- Carries a fixed pivot pin in a thin side plate of a tilting welding table.
- Plate: 4 mm steel with a 67 mm hole. This part is fitted from the inner side.
- Pin: put in from outside, 35.9 mm shank, 64 mm flange that must seat fully at the plate's outer face. Three M6 x 12 screws on a 52 mm circle pass through its 5 mm flange.
- Load: 1.6 kN across the pin, 39 mm inside the plate's outer face.
- The swinging head's side comes within 26 mm of the plate's inner face.
- 1,000 a year.

A 4 mm plate is too short a seat for a pin loaded 39 mm away, so the boss lengthens the bore. Its 12 mm disc and 4 mm spigot together guide the shank over 16 mm, and 14 mm still remains to the swinging head.

The spigot is 66.7 mm across, 0.3 mm smaller than the plate's hole, so it centres the boss for welding. It ends flush with the outer face and is wider than the pin's 64 mm flange, which therefore seats on one machined surface and not on the weld joint. The disc is 72 mm across and laps the plate by 2.5 mm all round, which gives the weld an edge.

The part is turned from S235 bar, which welds readily. The bore is 36 mm, with a 0.5 mm chamfer to lead the pin in. Three M6 threads go right through, and are tapped after welding.

CAD program (build123d, mm):

```python
"""Left boss; z = 0 lies on the plate's inner face, and z points outward through the plate."""

from build123d import *

SIDE_T = 4
BOSS_D = 72
BOSS_SPIGOT = 67
BOSS_LEFT = 12
PIN_D = 36
PIN_CIRCLE = 52
UP, DOWN = (Align.CENTER, Align.CENTER, Align.MIN), (Align.CENTER, Align.CENTER, Align.MAX)


def pin_circle():
    return PolarLocations(PIN_CIRCLE / 2, 3, 90)


height = BOSS_LEFT

with BuildPart() as p:
    Cylinder(BOSS_D / 2, height, align=DOWN)
    Cylinder(BOSS_SPIGOT / 2 - 0.15, SIDE_T, align=UP)
    Hole(PIN_D / 2)
    chamfer(p.edges().group_by(Axis.Z)[-1], 0.5)
    with pin_circle():
        Hole(3)

result = p.part
```
